Rubber sleeves for a cable end are stored stretched over a hollow support, 74 mm outside. Design the repeating section of that support: three identical ones are joined end to end, each adding 132.5 mm of length.

The rubber presses inward with up to 0.4 MPa for two years in store. In two of the three sections, soft putty lies between the support and the rubber: 69 mm of it in the first and 48 mm in the last. In the last, a second coil, 68.8 mm outside, backs the support from within, and is pulled out first on site. On site, a 60 mm lug barrel goes through the bore, beside a flat pull strip that takes 3 mm on one side. The support must then come out past a cable of up to 58.9 mm that is already inside, in one continuous piece, from one end to the other. A fitter does this by hand with no more than 50 N. Each section must pass that pull on to the next. It is scrap afterwards, so keep it cheap. Yearly need: 60,000.

A solid tube can't leave past the cable under 50 N with rubber gripping it, so this section is a coil that unwinds. It is wound from flat polypropylene ribbon, a cheap choice for something thrown away.

The ribbon is 4.9 mm wide on a 5 mm pitch, and 26.5 turns add the 132.5 mm. At 2.5 mm thick it carries 0.4 x 37/2.45 = 6 MPa of hoop stress in store. That sum covers crushing, not buckling. With polypropylene's stiffness of about 1300 MPa, a ring this thin buckles under fluid pressure at 1300/4 x (2.5/35.75)^3 = 0.11 MPa, and at less as it creeps. Stretched rubber hugs the ring and doesn't buckle it that way, but the putty presses like a fluid, so neither section under it can do without a second coil. In the last section that coil, also 2.5 mm thick, adds 1300/4 x (2.5/33.15)^3 = 0.14 MPa, which makes 0.25 MPa, still short of 0.4 MPa. The first section has no second coil at all. As drawn, both miss the need. Each must be backed by a coil 4 mm thick, which holds 1300/4 x (4/32.4)^3 = 0.61 MPa by itself when new. The bore has room for it, as it is out before the barrel goes in. Loaded supports must still be stored warm and their bores measured, to show that they last the two years. The bore is 69 mm, which leaves 66 mm beside the pull strip for the 60 mm barrel.

A bead of the same plastic bridges the 0.1 mm gap between turns. It is only 0.4 mm thick against the ribbon's 2.5 mm, so the bead tears and the ribbon doesn't. The peel force still has to be tested.

Both ends are cut square, so that the full section can be butt welded to the next piece. At 50 N that joint sees 4.1 MPa.

The part in CadQuery (millimetres):

```python
"""Main core length."""

import math

import cadquery as cq

PITCH = 5
RIBBON_W = 4.9
RIBBON_T = 2.5
WELD, WELD_FOOT = 0.4, 0.6  # one unbroken bead of the same plastic welds each turn to the last, and is meant to peel at 30 to 40 N
STEPS = 12  # sections along a bend
NARROW_R = 37
LENGTH_TURNS = 26.5
FIRST_TURN = 3
COIL_R = NARROW_R - RIBBON_T / 2
TAIL_LEAD = 40


def flank(side):
    """One edge of the ribbon's section, from corner to corner, with its half of the weld's bead, which lies halfway to the neighbouring turn."""
    levels = [(RIBBON_W / 2, RIBBON_T), (RIBBON_W / 2, WELD_FOOT), (PITCH / 2, WELD)]
    return [(side * x, COIL_R + side * size / 2) for x, size in levels] + [
        (side * x, COIL_R - side * size / 2) for x, size in levels[::-1]
    ]


def place(point, turns):
    """A point of the ribbon's section, carried along the coil."""
    x, r = point
    angle = math.radians(90 - TAIL_LEAD + 360 * turns)
    return cq.Vector(FIRST_TURN + PITCH * turns + x, r * math.cos(angle), r * math.sin(angle))


section = flank(1) + flank(-1)
per_turn = 2
count = round(per_turn * LENGTH_TURNS)

faces = []
for n in range(count):
    run = [(n + i / STEPS) / per_turn for i in range(STEPS + 1)]
    edges = [
        cq.Edge.makeSpline([place(point, turns) for turns in run], parameters=list(range(len(run))))
        for point in section
    ]
    welded = {2: n + per_turn < count, 8: n >= per_turn}  # the beads' waists, where a turn is one with its neighbours
    faces += [
        cq.Face.makeRuledSurface(*pair)
        for side, pair in enumerate(zip(edges, edges[1:] + edges[:1]))
        if not welded.get(side)
    ]

for turns in (0, LENGTH_TURNS):
    outline = cq.Wire.makePolygon([place(point, turns) for point in section], close=True)
    faces.append(cq.Face.makeFromWires(outline))

result = cq.Workplane(obj=cq.Solid.makeSolid(cq.Shell.makeShell(faces)))
```
